A pallet stacker's fork has two steel knees inside it that carry the load. This part is the skin that the pallet rests on.

Lengths count from the carriage plate, widths from the fork's middle.

- The knees are 38.1 mm thick, at ±48 mm. Their shanks rise through the fork's top from 0 to 62 mm, with a 25 mm heel radius up to 87 mm. No weld may lie in the heel. Their arms support the top as far as 815 mm.
- The pallet lies from 72 to 1272 mm. Its openings are 78 mm high, with blocks 122 mm from the fork's middle.
- Separate side walls close the nose from 1062 to 1212 mm. Their inner faces close in from 83.7 to 30 mm.
- A sensor hangs under the top at 1142 mm, on two M4 screws 24 mm apart. Its lead enters through a 16 mm hole at 31 mm.
- Load: 700 kg, spread along the pallet.
- 400 a year.

The skin has to be low, stiff beyond the knees, and hollow for them and the sensor. A channel that opens downward does all three. I cut it from 6.35 mm S355 and press it to 180 x 65 mm, which leaves 13 mm in a 78 mm opening.

Past the knees it carries itself for 397 mm. The pallet reaches 60 mm past the tip, so its share there is 2.62 kN at 229 mm; on a section modulus of 14,200 mm³ that gives 42 MPa.

Two slots of 41.1 mm let the knees' shanks through. They run on to 127 mm, well past the heel radius, with 1.5 mm of air at each side, so the welding starts beyond the heel. Their outer edges lie only 5 mm from the bends, where pressing would pull them out of shape, so the slots are cut after it.

At the nose the sides are cut away and the top runs on as a tongue. It starts 140 mm wide, inside the bent corners, so it is flat, and then tapers to 60 mm between the walls. The sensor's holes are countersunk, so nothing catches the pallet.

The part in FreeCAD (millimetres):

```python
"""Fork. A pressed channel whose top runs on as the roof of the nose. Its top is y = 0 and it runs along -z; the carriage plate's face, from which lengths count, is at z = -135.05."""

import FreeCAD as App
import Part
from FreeCAD import Vector
from math import atan2, degrees, radians, tan

T6 = 6.35
T19 = 19.05
T38 = 38.1
CLEAR = {3: 3.4, 4: 4.5, 5: 5.5, 6: 6.6, 8: 9, 10: 11, 12: 13.5, 14: 15.5, 16: 17.5}
SIDES = (1, -1)  # right, left
FRONT = Vector(0, -1, 0)
FORK_W = 180
FORK_H = 65
FORK_L = 1150
HEEL = 197
BEND_R = 10  # inside
KNEE_X = 48
KNEE_SLOT = 262
KNEE_GAP = 1.5
NOSE_L = 150
NOSE_ROOT = FORK_W / 2 - T6
NOSE_TIP = 30
NOSE_Y = HEEL + FORK_L - NOSE_L
NOSE_TAPER = degrees(atan2(NOSE_ROOT - NOSE_TIP, NOSE_L))
TIP_SENSOR_Y, TIP_LEAD_AT = HEEL + FORK_L - 70, (166, 192)
CARRIAGE_Y = 116
CARRIAGE_BACK = CARRIAGE_Y + T19


def block(half, top, radius):
    """A bar as long as the channel, with its two long top edges rounded."""
    length = NOSE_Y - CARRIAGE_BACK
    box = Part.makeBox(2 * half, top + FORK_H, length, Vector(-half, -FORK_H, -NOSE_Y))
    edges = [e for e in box.Edges if abs(e.CenterOfMass.y - top) < 1e-6 and e.BoundBox.ZLength > length / 2]
    return box.makeFillet(radius, edges)


def knee_slot(x, width):
    """A slot through the roof, open towards the carriage and round at its end."""
    r, y, end = width / 2, 1, width / 2 - KNEE_SLOT
    left, right = Vector(x - r, y, end), Vector(x + r, y, end)
    arc = Part.Arc(left, Vector(x, y, end - r), right).toShape()
    sides = Part.makePolygon([right, Vector(x + r, y, 0), Vector(x - r, y, 0), left])
    return Part.Face(Part.Wire([arc] + sides.Edges)).extrude(FRONT * (T6 + 2))


def drill(diameter, at, way, depth):
    return Part.makeCylinder(diameter / 2, depth, at, way)


def countersunk(size, at, way, depth):
    """Clearance and seat for an ISO 10642 screw."""
    seat = Part.makeCone(2.24 * size / 2, 0, 1.12 * size, at, way)
    return drill(CLEAR[size], at, way, depth).fuse(seat)


tip, half, tongue, slot = HEEL + FORK_L, FORK_W / 2, FORK_W / 2 - 20, T38 + 2 * KNEE_GAP

channel = block(half, 0, BEND_R + T6).cut(block(half - T6, -T6, BEND_R))

shoulder = (tongue - NOSE_TIP) / tan(radians(NOSE_TAPER)) - tip
right = [(NOSE_TIP, -tip), (tongue, shoulder), (tongue, -NOSE_Y)]
points = [Vector(x, 0, z) for x, z in right] + [Vector(-x, 0, z) for x, z in reversed(right)]
nose = Part.Face(Part.makePolygon(points + points[:1])).extrude(FRONT * T6)

part = channel.fuse(nose).removeSplitter()
for side in SIDES:
    part = part.cut(knee_slot(side * KNEE_X, slot))
for side in SIDES:
    part = part.cut(countersunk(4, Vector(side * 12, 0, -TIP_SENSOR_Y), FRONT, T6))
part = part.cut(drill(16, Vector(0, 0, -TIP_LEAD_AT[0]), FRONT, T6))

result = part.removeSplitter()
Part.show(result)
```
